Under a bird cage sits a base that carries it on its stand and houses two dirt trays. Measure from the middle of the cage's underside. The cage's foot is 660 x 530 mm and must not slide off; with its loads it weighs about 180 N. A grille 633 mm wide slides out of its front, 3 mm up, and wires up to 313 mm to each side stand 2 mm out at its rear. The stand offers two 18 mm wide tubes running front to back, 327 mm to each side, with their tops 11 mm down. On each, 4 mm pegs rise 7 mm at 171.5 mm to front and rear, to keep the base from sliding.

The trays are 287 mm wide, 499 long behind their front lips and 29 high, centred 155 mm to each side, with their undersides 138 mm down. They pull out forward with 1 to 3 mm of play a side, and each has a stub of up to 0.5 mm under its middle. Litter must stay in, and the base is washed. 15,000 a year.

Rim, walls, tray guides and feet come in one injection moulding of polypropylene, which washes clean and doesn't rust. Walls are 3 mm with 1.5 degrees of draft.

The hollow rim stands on the stand's tubes by its skirt and five cross ribs a side. The end ribs stop against the pegs with 1.5 mm of play. Lips 5 mm high hold only the cage's corners, also with 1.5 mm.

The front wall ends 32 mm above the floor, 3 mm over the trays. There the mould's halves shut on each other, at 3 degrees so that they don't scrape. A ridge 20 mm wide parts the trays and leaves about 2.3 mm beside each; the side walls leave about 1.8 mm. Ramps in the floor's front edge lead them in, and a groove 0.75 mm deep clears each stub.

The floor starts 38 mm behind the trays' fronts. In front of its edge a 3 mm layer above the trays holds litter back: a tongue 32 mm wide between them, and ledges on the side walls that reach inward to 293 mm from the middle. They lap about 5 mm over the trays' edges, which covers 2 mm of tray wall and the play. A tongue no wider than the ridge's top, 18 mm, and ledges flush with the side walls would leave a slit about 2 mm wide and 30 mm long open downward on both sides of each tray. Of each slit a hole about 2 mm square stays at the floor's edge, because the mould's halves need their 3 degrees there. Fine litter can still fall through it.

The sprue under the floor is cropped level with four 18 mm feet, so the tub stands flat off its stand.

CAD program (build123d, mm):

```python
"""Tub. Heights run from the ground under the stand, so the brief's datum lies at z = 803; the front is at -y."""

from math import radians, tan
from build123d import *

SIDES = (1, -1)                                         # right, then left
TUBE = 12
WIDTH = 660
DEPTH = 530
RIM_Z = 803                                             # the cage stands on the tub here
INNER_W = WIDTH - 2 * TUBE
TUB_T, DRAFT, TUB_CORNER, SKIRT_H, LIP_H, LIP_L = 3, 1.5, 8, 11, 5, 30
SEAT_PLAY = 1.5                                         # round the cage, inside the corner lips
RIM_X, RIM_Y = WIDTH / 2 + SEAT_PLAY + TUB_T, DEPTH / 2 + SEAT_PLAY + TUB_T
FLOOR_Z, MOUTH_Z, MOUTH_Y = 665, 697, -215
MOUTH_DRAFT = 3                                         # the mould's halves shut on each other at the back of the mouth
TUB_STEPS = [(316.5, 257, RIM_Z, 751), (312.5, 257, RIM_Z, MOUTH_Z), (303.5, 249, MOUTH_Z, FLOOR_Z - TUB_T)]
RIM_RIBS, RIM_RIB_PITCH, RIM_RIB_T = 5, 88, 2
DIVIDER_W, DIVIDER_L, DIVIDER_H, DIVIDER_Y, TONGUE = 20, 206, 35, 113, 40
TONGUE_W, LEDGE_X, LEDGE_W, LEDGE_L, LEDGE_Y = 32, 293, 10, 32, -233        # in front of the floor's edge they lap over the trays, to hold litter back
FOOT_L, FOOT_H = 70, 18
SPRUE_D = 7                                             # the sprue is cropped level with the feet
LEAD_L, LEAD_H, LEAD_W = 8, 2.2, 282                    # a ramp in the floor's edge leads each tray in
TRAY_X = 155
TRAY_Y0 = -253
TRAY_H = 29
TRAY_Y1 = TUB_STEPS[2][1] - TUB_T - (MOUTH_Z + TUB_T - FLOOR_Z - TRAY_H) * tan(radians(DRAFT))
TRAY_Y = (TRAY_Y0 + TRAY_Y1) / 2                        # the tray's middle, where its gate is
RELIEF_W, RELIEF_H = 12, 0.75                           # the vestige of each tray's gate runs free in a groove of the tub's floor
RELIEF_L = TRAY_Y + RELIEF_W - MOUTH_Y


def drafted(width, depth, corner, start, end, x=0, y=0, heel=0, draft=DRAFT):
    """A block that narrows by the draft from the height start to the height end, where heel rounds it."""
    with BuildPart() as block:
        with BuildSketch(Plane.XY.offset(start)):
            with Locations((x, y)):
                RectangleRounded(width, depth, corner) if corner else Rectangle(width, depth)
        extrude(amount=end - start, taper=draft)
        if heel:
            fillet(block.edges().group_by(Axis.Z)[0 if end < start else -1], heel)
    return block.part


def tub_room():
    """The inside of the tub, with the trays' ramps and gate reliefs, round the two dividers; the front one runs on as a tongue over the gap between the trays, widened there and matched by ledges at the sides."""
    steps = [drafted(2 * (x - TUB_T), 2 * (y - TUB_T), TUB_CORNER - TUB_T, min(top + TUB_T, RIM_Z), bottom + TUB_T, heel=1)
             for x, y, top, bottom in TUB_STEPS]
    dividers = [drafted(DIVIDER_W, DIVIDER_L + more, 6.5, FLOOR_Z, FLOOR_Z + DIVIDER_H, y=t * (DIVIDER_Y + more / 2), heel=4.5)
                for t, more in zip(SIDES, (0, TONGUE))]
    # The mouth trims the ledges from below; they end just in front of its back, so that the mould still opens
    ledges = [drafted(w, LEDGE_L, 0, MOUTH_Z - 1, MOUTH_Z + TUB_T, x, LEDGE_Y)
              for x, w in [(0, TONGUE_W), *[(s * (LEDGE_X + LEDGE_W / 2), LEDGE_W) for s in SIDES]]]
    reliefs = [drafted(RELIEF_W, RELIEF_L, 3, FLOOR_Z, FLOOR_Z - RELIEF_H, s * TRAY_X, MOUTH_Y + RELIEF_L / 2) for s in SIDES]
    with BuildPart() as room:
        with BuildSketch(Plane.YZ.offset(TRAY_X)):
            with Locations((MOUTH_Y, FLOOR_Z)):
                Polygon((-LEAD_L / 4, 0), (-LEAD_L / 4, -1.25 * LEAD_H), (LEAD_L, 0), align=None)
        extrude(amount=LEAD_W / 2, both=True)
        mirror(about=Plane.YZ)
        add(steps + reliefs)
        add(dividers + ledges, mode=Mode.SUBTRACT)
    return room.part


def tub_rim():
    """The rim as a block, with a lip round each corner of the cage."""
    block = drafted(2 * RIM_X, 2 * RIM_Y, 3, RIM_Z - SKIRT_H, RIM_Z + LIP_H)
    seats = [drafted(w, d, 0, RIM_Z + LIP_H, RIM_Z) for w, d in
             [(WIDTH + 2 * SEAT_PLAY, DEPTH + 2 * SEAT_PLAY), (INNER_W + 4 * SEAT_PLAY, DEPTH + LIP_L), (WIDTH + LIP_L, DEPTH - 2 * LIP_L)]]
    with BuildPart() as rim:
        add(block)
        add(seats, mode=Mode.SUBTRACT)
    return rim.part


def tub_mouth():
    """What is left open for the trays, under the front wall."""
    return drafted(WIDTH, DEPTH, 0, FLOOR_Z - TUB_T - 1, MOUTH_Z, y=MOUTH_Y - DEPTH / 2, draft=MOUTH_DRAFT)


def tub_sprue(length):
    with BuildPart() as sprue:
        with BuildSketch(Plane.XY.offset(FLOOR_Z - TUB_T)):
            Circle(SPRUE_D / 2)
        extrude(amount=-length, taper=DRAFT)
    return sprue.part


def tub_foot():
    """A rib under each corner of the floor, sloped at its inner end."""
    rib = drafted(FOOT_L, TUB_T, 0, 0, -FOOT_H, x=-FOOT_L / 2)
    with BuildPart() as foot:
        add(rib)
        split(bisect_by=Plane((-FOOT_L, 0, -2), z_dir=(1, 0, 2)))
    return foot.part


skirt_z, (low_x, _, _, under) = RIM_Z - SKIRT_H, TUB_STEPS[2]
rim, room, mouth = tub_rim(), tub_room(), tub_mouth()
groove = drafted(2 * (RIM_X - TUB_T), 2 * (RIM_Y - TUB_T), 1, skirt_z, RIM_Z - TUB_T)
steps = [drafted(2 * x, 2 * y, TUB_CORNER, top, bottom, heel=TUB_T + 1) for x, y, top, bottom in TUB_STEPS]
ribs = [drafted(2 * RIM_X - TUB_T, RIM_RIB_T, 0, RIM_Z - TUB_T, skirt_z, y=(k - RIM_RIBS // 2) * RIM_RIB_PITCH) for k in range(RIM_RIBS)]
hollows = [drafted(DIVIDER_W - 2 * TUB_T, DIVIDER_L - 2 * TUB_T, 3.5, under, under + DIVIDER_H, y=t * DIVIDER_Y, heel=1.5) for t in SIDES]
foot, sprue = tub_foot(), tub_sprue(FOOT_H)
with BuildPart() as tub:
    add(rim)
    add(groove, mode=Mode.SUBTRACT)
    add(steps + ribs)
    add([room, mouth, *hollows], mode=Mode.SUBTRACT)
    add(sprue)
    with Locations(*[Pos(s * (low_x - 4), t * (MOUTH_Y + TUB_T), under) * Rot(0, 0, 90 - 90 * s) for s in SIDES for t in SIDES]):
        add(foot)

result = tub.part
```
